This is the main lower member of a children's race bike frame, running from the bottom bracket shell up to the head tube.

- Datum: the centre of the shell. The shell is 40 mm in diameter and lies crosswise.
- The head tube, 36 mm in diameter, has its axis 507 mm away along the down tube. Its lower half encloses 69.6° with the down tube.
- The seat tube, 25 mm in diameter, also starts at the shell's centre and rises at 71.6° to the down tube, so the two overlap near the shell.
- All three neighbours are 6061 aluminium.
- Worst load: a front-wheel landing, 1,800 N upwards, acting 155 mm ahead of the front joint.
- The bike is raced over jumps and hosed down. Low mass matters.
- 3,000 a year.

The landing bends the front joint with 1,800 × 155 = 279 N·m. I size the tube to take all of it, although the top tube will help. A round tube of 35 × 2 mm has a section modulus of 1,619 mm³ and sees 172 MPa. Beside a weld I allow about 200 MPa, but only if the whole frame is solution treated and aged to T6 after welding. As welded, 6061 yields there at about 115 MPa and the landing would bend the tube, so the heat treatment must not be left out. A 1.5 mm wall would see 220 MPa, so 2 mm it is.

The material is 6061, so that it welds to its neighbours and can be heat treated with them. The tube is stock, sawn to length and cut with hole saws: 40 mm across the shell end, 36 mm at the head tube's angle, and a 25 mm notch where the seat tube passes. Close mitres keep the weld gaps small. Both ends are closed by welding, so a 3 mm hole in the underside, 45 mm from the shell's centre, lets the air out.

The part in CadQuery (millimetres):

```python
"""Down tube."""

from math import atan2, degrees
import cadquery as cq

TYRE_R, WHEELBASE, BB_X, BB_RISE = 260, 890, 348, 28
HEAD_ANGLE = 73
SEAT_ANGLE = 71
FORK_OFFSET = 35


def leaning(point, angle):
    """The place at point, turned about y."""
    return cq.Location(point) * cq.Location(cq.Vector(0, 0, 0), cq.Vector(0, 1, 0), angle)


FRONT = cq.Vector(WHEELBASE, 0, TYRE_R)
BB = cq.Vector(BB_X, 0, TYRE_R + BB_RISE)
STEER = leaning(FRONT, HEAD_ANGLE - 90) * cq.Location(cq.Vector(-FORK_OFFSET, 0, 0))
SEAT = leaning(BB, SEAT_ANGLE - 90)


def at(place, x=0, y=0, z=0):
    return cq.Vector(*(place * cq.Location(cq.Vector(x, y, z))).toTuple()[0])


def way(place, x=0, y=0, z=0):
    return at(place, x, y, z) - at(place)


def span(a, b):
    """The place whose x runs from a to b in the bike's middle plane, and that length."""
    return leaning(a, -degrees(atan2(b.z - a.z, b.x - a.x))), (b - a).Length


def mitre(place, point, axis, d):
    """The hole-saw cut that fits the tube at place to a tube of diameter d."""
    inverse = place.inverse
    plane = cq.Plane(origin=at(inverse, *point.toTuple()), normal=way(inverse, *axis.toTuple()))
    return cq.Workplane(plane).circle(d / 2).extrude(40, both=True)


def vent(x, r):
    """Lets the air out of a tube along x while it is welded."""
    return cq.Workplane("XY", origin=(x, 0, -r)).circle(3 / 2).extrude(4)


def tube(d, wall, start, end):
    """A sawn length of round tube along x."""
    return (
        cq.Workplane("YZ", origin=(start, 0, 0))
        .circle(d / 2)
        .circle(d / 2 - wall)
        .extrude(end - start)
    )


Y = cq.Vector(0, 1, 0)
HEAD_D = 36
SHELL_D = 40
SEAT_TUBE_D = 25
DOWN_TUBE_D, DOWN_TUBE_WALL = 35, 2
DOWN, DOWN_LENGTH = span(BB, at(STEER, z=362))
STEER_AXIS, SEAT_AXIS = way(STEER, z=1), way(SEAT, z=1)
DOWN_ENDS = (7, DOWN_LENGTH - 3)

result = (
    tube(DOWN_TUBE_D, DOWN_TUBE_WALL, *DOWN_ENDS)
    .cut(mitre(DOWN, BB, Y, SHELL_D))
    .cut(mitre(DOWN, at(SEAT, z=20), SEAT_AXIS, SEAT_TUBE_D))
    .cut(mitre(DOWN, at(DOWN, DOWN_LENGTH), STEER_AXIS, HEAD_D))
    .cut(vent(45, DOWN_TUBE_D / 2))
)
```
